- Covers the bolt pockets at a screwed joint of a torpedo-shaped hull, so that the water flows smoothly over them. Two make a full ring.
- It lies in a groove round the hull: floor 525.4 across, 54 wide, flush with the 533.4 mm skin at 4 mm depth.
- Under it are ten pockets, each 40 long from the groove's aft edge and about 83 wide at the groove's floor. Their own floors are round, of radius 45, and reach 31 below the groove's. The nearest stand 18° to each side of crown and keel.
- M5 threads, 10 deep, are in the groove's middle, 5° to each side of crown and keel.
- The pockets must flood and drain by themselves. Depth is 300 m, in sea water.
- It comes off whenever the joint is opened.
- 60 a year.

Sixty curved strips a year are cut from 4 mm 5052 sheet and rolled to the hull's radius. No tool is needed, and the alloy stands sea water.

The strip is 53 wide, which leaves 0.5 at each edge of the groove for paint and for prising it out. Each half stops 0.15° short of the crown and the keel. Together the halves leave gaps of 1.4 mm there: water enters below, air leaves above, and the slit along the aft edge links the pockets. Eight of the ten miss the need all the same, since their floors are round: ashore the two beside the crown keep water up to 15 mm deep and the next two 1 mm, and in the sea the two beside the keel and the next two keep as much air. No gap in the strip can mend that; the hull must change. Each of the four upper pockets needs a 6 mm hole from its lowest point down into the next pocket, and each of the four lower ones a hole from its highest point up into the next. They are drilled through that next pocket's mouth. Until then the upper ones must be rinsed with fresh water through the slit after a dive. The trapped air takes the sea's pressure through the slit, and does not load the strip. With the sea on both sides the strip carries no depth pressure, so 4 mm is enough across the pockets.

Two countersunk M5 screws hold a half, 85° to each side of its middle. Near the ends they stop the rolled strip from springing away from the hull, and their heads lie flush.

The part in OpenSCAD (millimetres):

```openscad
// Joint band. One half, drawn about the top; on the hull it is turned 90° to either side. y runs forward from the joint's face, which is the groove's forward edge.

$fn = 96;
eps = 0.01;

R = 266.7;
BOLT_FLANGE = 14;
POCKET_L = 40;
BAND_T = 4;
BAND_SEAT = BOLT_FLANGE + POCKET_L;
BAND_PLAY = 0.5;
BAND_GAP = 0.15;  // its two halves meet at crown and keel, where a gap of twice so many degrees floods the pockets
BAND_SCREW_Y = -BAND_SEAT / 2;  // from the joint's face
BAND_SCREW_ANGLE = 85;  // from the middle of a half

// On the hull, with z pointing outward.
module radial(y, angle, r, x = 0) {
    rotate([0, angle, 0]) translate([x, y, r]) children();
}

// The seat of an ISO 10642 screw whose head lies at the origin.
module countersink(d, depth, above = eps) {
    translate([0, 0, -depth]) cylinder(d = d * 1.1, h = depth + above);
    translate([0, 0, -1.12 * d]) cylinder(r1 = 0, r2 = 1.12 * d + above, h = 1.12 * d + above);
}

// A part of a cylinder, about the top, with radial edges.
module panel(span, half_angle, outer, inner) {
    rotate([90, 0, 0])
        rotate([0, 0, 90 - half_angle])
            rotate_extrude(angle = 2 * half_angle, $fn = 720)
                translate([inner, -span[1]])
                    square([outer - inner, span[1] - span[0]]);
}

difference() {
    panel([BAND_PLAY - BAND_SEAT, -BAND_PLAY], 90 - BAND_GAP, R, R - BAND_T);
    for (side = [-1, 1])
        radial(BAND_SCREW_Y, side * BAND_SCREW_ANGLE, R) countersink(5, BAND_T + 1);
}
```
